- Turns a lead screw's rotation into the pull on one steering wire of a catheter.
- Datum: the screw's axis, at mid travel; x rearward, z up.
- Runs on a 4 × 1 stainless screw and on a fixed 4 mm hardened rod 10.5 below it; travel ±11.
- Pushes a slider rearward at z 26, in a notch 5.1 long that closes at z 29.5. Load 60 N, and 68 N with the motor stalled.
- Between z 9 and 18 it passes slots 4.5 wide.
- Walls stand at x −37 and +23, each with 2 mm of rubber. A 7 mm coupling on the screw ends at x −22.5.
- A sensor below, at x −24, must see the part once it is 1 mm ahead of the middle.
- Equal units stand 11 apart. A 3 × 4 strain gauge must read the pull; its lead is 0.8 thick.
- 80 a year.

The load acts 26 mm above the screw, and this moment would jam a short nut. So the part has a foot on the rod, 33 mm long: 68 × 26 / 33 = 54 N at its ends. A 12 mm foot would see 147 N, and its friction would eat much of the motor's force. The foot reaches 23 mm forward, under the coupling, and 10 mm back; its front edge trips the sensor.

Phosphor bronze runs well on both steels. It is milled from bar, 8 mm wide, which leaves 3 mm to the next unit.

The finger is 4 × 4 mm, to pass the slot. At its root it bears at most 68 × 22 / 10.7 = 140 MPa. The gauge sits just above the 2.2 mm root fillet, where the strain is high. Its lead is bonded into a groove 2 × 1 mm in the nut's side. The 5 mm head ends in a tapered point that finds the slider's notch.

The model, in CadQuery:

```python
"""Finger nut."""

import cadquery as cq

WIRE_Z = 84
WIRE_SCREW_D = 4
FINGER_BODY, FINGER_W, FINGER_HEAD, FINGER_POINT = (12, 8, 8), 4, 5, (2, 2)  # its point: width, height
LEAD_GROOVE_X, LEAD_GROOVE = -4, (2, 1)  # the gauge's lead is bonded into this groove in the nut's side
ROD_D, ROD_DROP, GUIDE_X = 4, 10.5, (-23, 10)  # the rod under each lead screw takes the finger's moment, from the ends of its foot
AXIS_Z = 112  # height of the catheter's axis, where the wire runs; WIRE_Z is the lead screw's, from the same level
FINGER_H = AXIS_Z - WIRE_Z - 2  # its head pushes just under the wire
LEAD_IN, SLIP = 0.3, 0.05  # chamfer; the rod's hole over size

(length, width, height), (front, rear) = FINGER_BODY, GUIDE_X
low, high, top = -ROD_DROP - height / 2, -ROD_DROP + height / 2, FINGER_H + 1 + FINGER_POINT[1]
inner = [(length / 2, high), (FINGER_W / 2, height / 2), (FINGER_W / 2, FINGER_H - 2.5)]  # the rounded corners
half = [inner[0], (length / 2, height / 2), inner[1], inner[2],
        (FINGER_HEAD / 2, FINGER_H - 1), (FINGER_HEAD / 2, FINGER_H + 1), (FINGER_POINT[0] / 2, top)]

finger = (
    cq.Workplane("XZ")
    .polyline([(front, high), (front, low), (rear, low), (rear, high), *half, *[(-x, z) for x, z in half[::-1]]])
    .close()
    .extrude(width / 2, both=True)
    .edges("|Y")
    .filter(lambda e: (round(abs(e.Center().x), 3), round(e.Center().z, 3)) in inner)
    .fillet(2.2)
)

# the finger is narrower than its nut
sides = (
    cq.Workplane("XY", origin=(0, 0, height / 2))
    .pushPoints([(0, side * (FINGER_W / 2 + width / 2)) for side in (-1, 1)])
    .box(length, width, top, centered=(True, True, False))
)
groove = (
    cq.Workplane("XY")
    .box(LEAD_GROOVE[0], 2 * LEAD_GROOVE[1], 2 * top)
    .translate((LEAD_GROOVE_X, -width / 2, 0))
)
wire_screw = cq.Workplane("YZ", origin=(-length / 2, 0, 0)).circle(WIRE_SCREW_D / 2).extrude(length)
rod = cq.Workplane("YZ", origin=(front, 0, -ROD_DROP)).circle((ROD_D + SLIP) / 2).extrude(rear - front)

result = (
    finger.cut(sides).cut(groove).cut(wire_screw).cut(rod)
    .faces("<X").edges("%CIRCLE").chamfer(LEAD_IN)
)
```
